Two steel plates, each 3.5 mm thick, carry the magnets that drive a disk drive's arm, and three of these parts hold them 7.8 mm apart and in line. The plates have 3.6 mm holes; in the lower plate a fixed spigot already fills 1.5 mm of each hole from below, and an M2 screw must pass right through into the base. Two of the screws have their heads on the upper plate; the third's head, 3.4 mm across and 1.2 mm high, sits in the upper plate's hole and bears on the end of the part itself, so that it holds the lower plate down before the upper one comes. The magnets pull the plates together with about 38 N in all, two of the three also carry a rubber buffer ring (4.6 mm bore, 7.4 mm high) that the arm may hit, and 6,000,000 are needed a year, free of rust and loose particles.

Spacing, alignment and the screw's path all fit in one stepped tube. The body is 5 mm in diameter and 7.8 mm long between shoulders, which sets the plates' distance. It stretches the buffer's 4.6 mm bore by 9%, so the ring grips by itself.

A 3.5 mm spigot, 1.5 mm long, stands at each end and centres a plate with 0.1 mm of play. In the lower plate it meets the fixed spigot with 3.5 - 1.5 - 1.5 = 0.5 mm to spare, so the shoulder always seats first. Both ends are alike, and the part can't go in upside down.

The 2.2 mm bore clears the M2 screw and leaves a 0.65 mm wall in the spigots. The magnets' 13 N a pillar is small for this section. The third screw's head bears on the spigot's end, a ring 0.5 mm wide inside the chamfer, and stays 3.5 - 1.5 - 1.2 = 0.8 mm below the upper plate's face. A screw tightened to 400 N presses this ring with 400 / 4.24 = 94 MPa, which cold-headed C10C bears.

Soft steel C10C suits cold-heading, which forms shoulders and spigots without chips. The magnets' flux needs no path through the pillars: each magnet has two poles, and the flux returns through the plates. The bore is drilled; tumbling and nickel plating deal with burrs and rust.

The part in CadQuery (millimetres):

```python
"""Yoke pillar. Its spigots locate one yoke on the other; those of the base locate the lower yoke."""

import cadquery as cq

SCREW_HOLE = 2.2  # clears M2
COIL_T = 2.4
YOKE_HOLE = 3.6
MAGNET_T = 2.2
AIR_GAP = 0.5
PILLAR_D = 5
PILLAR_H = COIL_T + 2 * (AIR_GAP + MAGNET_T)
SPIGOT_D = YOKE_HOLE - 0.1
SPIGOT_H = 1.5


def pillar_profile(bore):
    r, spigot, end = PILLAR_D / 2, SPIGOT_D / 2, SPIGOT_H
    half = [(bore / 2, -end), (spigot - 0.15, -end), (spigot, 0.3 - end), (spigot, 0), (r - 0.2, 0), (r, 0.3)]
    return half + [(x, PILLAR_H - z) for x, z in half[::-1]]


profile = pillar_profile(SCREW_HOLE)

result = cq.Workplane("XZ").polyline(profile).close().revolve(360, (0, 0, 0), (0, 1, 0))
```
